A robot's life-size head is put together from four bonded pieces. Yours is the left rear one, with the ear, and it will be seen close up.

Datum: middle plane of the head, 10 mm under the nodding axis; x left, y back, z up. The joints are already set:
- face: plane y = -36, with two 2.5 × 10 mm dowels at x 57, z 70 and x 65, z 120, half in each piece;
- right rear piece: plane x = 12;
- throat: a plane through y -60, z -8 that rises 22 degrees toward the back.

On top, a separate cap fills an upright oval opening, x ±59 and y from -66 to 72. One 3.5 mm tapping screw comes in from the left at y 3, z 165 and holds your piece to the cap. Three such screws carry the head's skin, under 25 N in all. One a year.

The ear and the run of the surface into the face need fine detail, so I print this in resin, upright. After bonding, the seams are filled and the head is painted as one.

The three joint faces are plain planes, which bond well and can be rubbed flat. On the face joint, two holes of 2.7 mm, 5.5 mm deep, take the dowels with a little room for adhesive; the joint face is about 12 mm wide or more there. The other two joints have no dowels, since the face already locates this piece.

The wall is about 6 mm at the temple. At the back it is 8 mm at z 120 but only about 4.5 mm at z 80, and near that height it thins to about 3 mm where the side rounds into the back. That still gives the joints enough width. It is thicker round the cap, where the upright opening meets the leaning outside, but tapers to about 3 mm at the top edge. The screw has a 3.8 mm hole and a counterbore 8.8 mm wide, which leaves 4 mm under its head and sinks it below the surface.

The ear is a hollowed leaf, printed on.

The part in CadQuery (millimetres):

```python
"""Left skull."""

import math
import cadquery as cq

HEAD_ROWS = [(-36, -44, 44, -51, 55, 2), (-20, -45, 45, -52, 56, 2), (-11, -46, 46, -58, 57, 1.9), (-4, -48, 48, -76, 58, 1.65), (5, -51, 51, -85, 59, 1.6), (20, -56, 56, -87, 62, 1.65), (36, -61, 61, -88, 68, 1.8),
             (57, -67, 67, -86, 77, 2), (90, -74, 74, -83, 89, 2.25), (118, -76, 76, -85, 95, 2.3), (140, -76, 76, -83, 94, 2.25), (157, -73, 73, -79, 89, 2.2), (170, -68, 68, -74, 83, 2.2), (180, -62, 62, -69, 76, 2.2)]
CROWN_ROW = (-59, 59, -66, 72, 2.2)
SKULL_FULLNESS = 2.2
HEAD_ROOM = [(-37, -41, 41, -48, 52, 2), (-10, -42, 42, -50, 53, 2), (12, -46, 46, -56, 55, 2), (40, -53, 53, -58, 63, 2), (90, -68, 68, -58, 84, 2.3), (118, -70, 70, -63, 87, 2.3), (141, -69, 69, -76, 86, 2.2),
             (150, -66, 66, -74, 81, 2.2), (162, -55, 55, -62, 68, 2.2)]
FEATURES = [(0, 103, 7.5, 13, 4, 0), (0, 84, 8, 14, 12, 0), (0, 67, 11, 10, 18, 0), (14, 62, 5.5, 6, 9.5, 0), (8, 56, 4.5, 2.8, -6, 0),  # nose
            (29, 116, 22, 7, 5, -0.1), (27, 101, 18, 10, -9.5, 0), (14, 101, 5, 7, -2.5, 0), (31, 105, 13, 2.8, 5, -0.1), (31, 93, 13, 2.8, 3.5, 0), (31, 86, 14, 3, -1.6, -0.15),  # brows, sockets, lids
            (0, 134, 34, 3, -0.5, 0),  # furrow
            (46, 78, 16, 13, 6.5, 0.2), (33, 60, 12, 13, 4, 0), (49, 44, 11, 14, -2, 0), (26, 50, 9, 7, -2.4, -1.1),  # cheeks and their folds
            (0, 42, 22, 12, 3.5, 0), (8, 39.5, 11, 3, 2.8, -0.12), (10, 35, 13, 2, -3.8, -0.1), (0, 29.5, 15, 4, 5, 0), (26, 32, 4, 4, -1.8, 0), (0, 48, 3, 5, -1.4, 0),  # mouth
            (0, 20, 16, 4.5, -2.5, 0), (0, 7, 17, 10, 6, 0), (34, 20, 14, 11, 5, 0.9), (36, -1, 16, 7, -4.5, 0.8)]  # chin and jaw
SHELL_GRIP = 4  # under each shell screw's head


def between(rows, z):
    """The row at z, on smooth curves through the given rows that never overshoot them."""
    k = max(i for i in range(len(rows) - 1) if i == 0 or rows[i][0] <= z)
    rate = lambda i: [(b - a) / (rows[i + 1][0] - rows[i][0]) for a, b in zip(rows[i], rows[i + 1])]
    slope = lambda i: rate(0) if i == 0 else rate(i - 1) if i == len(rows) - 1 else [2 * p * q / (p + q) if p * q > 0 else 0 for p, q in zip(rate(i - 1), rate(i))]
    h = rows[k + 1][0] - rows[k][0]
    t = (z - rows[k][0]) / h
    return [(1 + 2 * t) * (1 - t) ** 2 * a + t * (1 - t) ** 2 * h * p + t * t * (3 - 2 * t) * b + t * t * (t - 1) * h * q for a, b, p, q in zip(rows[k], rows[k + 1], slope(k), slope(k + 1))]


def rim(row, turn):
    """The point of a row's outline that lies so many radians round from its back."""
    z, x0, x1, y0, y1, n = row
    u, v = math.sin(turn), math.cos(turn)
    r = (abs(u) ** n + abs(v) ** n) ** (-1 / n)
    return cq.Vector((x0 + x1 + (x1 - x0) * r * u) / 2, (y0 + y1 + (y1 - y0) * r * v) / 2, z)


def skin(rings):
    smooth = lambda ring: cq.Wire.assembleEdges([cq.Edge.makeSpline(ring, periodic=True, parameters=list(range(len(ring) + 1)))])
    return cq.Workplane(obj=cq.Solid.makeLoft([smooth(ring) for ring in rings]))


def relief(features, p):
    """How far the front of a body is raised at a point."""
    return (p.y < 0) * sum(high * math.exp(-((s * p.x - at) / wide) ** 2 - ((p.z - up - slope * (s * p.x - at)) / tall) ** 2) for at, up, wide, tall, high, slope in features for s in ((1, -1) if at else (1,)))


def body(rows, count=12, around=20):
    """A smooth solid along z through the rows."""
    first, last = rows[0][0], rows[-1][0]
    levels = [between(rows, first + (last - first) * k / (count - 1)) for k in range(count)]
    return skin([[rim(row, 2 * math.pi * i / around) for i in range(around)] for row in levels])


def head_form():
    """The head's rows, with the features raised on their front; the points lie closest on the face."""
    first, last = HEAD_ROWS[0][0], HEAD_ROWS[-1][0]
    turns = [t + 0.7 * math.sin(t) for t in (2 * math.pi * i / 64 for i in range(64))]
    rows = [between(HEAD_ROWS, first + (last - first) * k / 96) for k in range(97)]
    point = lambda row, t: rim(row if math.cos(t) < 0 else [*row[:5], max(row[5], SKULL_FULLNESS)], t)
    return skin([[p - cq.Vector(0, relief(FEATURES, p), 0) for p in (point(row, t) for t in turns)] for row in rows])


def ear():
    """A leaf with a hollow, standing out and back from the temple; it is widest above its middle."""
    rows = [(-34, -7, 2, -3, 3, 2), (-27, -11, 7, -4.5, 4.5, 2), (-12, -15, 11, -5, 5, 2.3), (8, -18, 17, -5, 5, 2.5), (20, -15, 20, -5, 5, 2.3), (28, -6, 20, -4.5, 4.5, 2), (33, 3, 18, -4, 4, 2), (36, 9, 16, -2.5, 2.5, 2)]
    ball = cq.Solid.makeSphere(1, angleDegrees1=-90, angleDegrees2=90, angleDegrees3=360)
    bowl = ball.transformGeometry(cq.Matrix([[10, 0, 2, 4], [0, 5, 0, -5.5], [0, 0, 21, 5], [0, 0, 0, 1]]))
    return (
        body(rows, count=30, around=12)
        .cut(cq.Workplane(obj=bowl))
        .rotate((0, 0, 0), (0, 0, 1), 48)
        .rotate((0, 0, 0), (0, 1, 0), 8)
        .translate((75, 14, 89))
    )


CROWN_FROM = 142
CROWN_TOP = 178
CROWN_SCREW = (3, 165)
FACE_SEAM, SKULL_SEAM = -36, 12  # resin holds the face's detail; the head is bonded from four pieces that fit its printer
HEAD_DOWEL_HOLE = (2.7, 11)
SKULL_DOWELS = [(57, 70), (65, 120)]


def jaw(y):
    """The height of the throat's seam, which lies in the crease under the jaw."""
    return -8 + (y + 60) * math.tan(math.radians(22))


def screw_seat(hole=3.8):
    """A clearance hole and a counterbore for the head of the screw."""
    side = cq.Workplane("YZ", origin=(CROWN_ROW[1], 0, 0))
    shank = side.workplane(offset=-1).center(*CROWN_SCREW).circle(hole / 2).extrude(60)
    head = side.workplane(offset=SHELL_GRIP).center(*CROWN_SCREW).circle(4.4).extrude(60)
    return shank.union(head)


def make_skull():
    dowels = (
        cq.Workplane("XZ", origin=(0, FACE_SEAM, 0))
        .pushPoints(SKULL_DOWELS)
        .circle(HEAD_DOWEL_HOLE[0] / 2)
        .extrude(HEAD_DOWEL_HOLE[1] / 2, both=True)
    )
    quarter = (
        cq.Workplane("YZ", origin=(SKULL_SEAM, 0, 0))
        .polyline([(FACE_SEAM, jaw(FACE_SEAM)), (120, jaw(120)), (120, 200), (FACE_SEAM, 200)])
        .close()
        .extrude(120)
    )
    return (
        head_form()
        .union(ear())
        .cut(body(HEAD_ROOM, count=24))
        .cut(body([(z, *CROWN_ROW) for z in (CROWN_FROM - 1, CROWN_TOP + 5)], count=2))
        .cut(screw_seat())
        .cut(dowels)
        .intersect(quarter)
    )


result = make_skull()
```
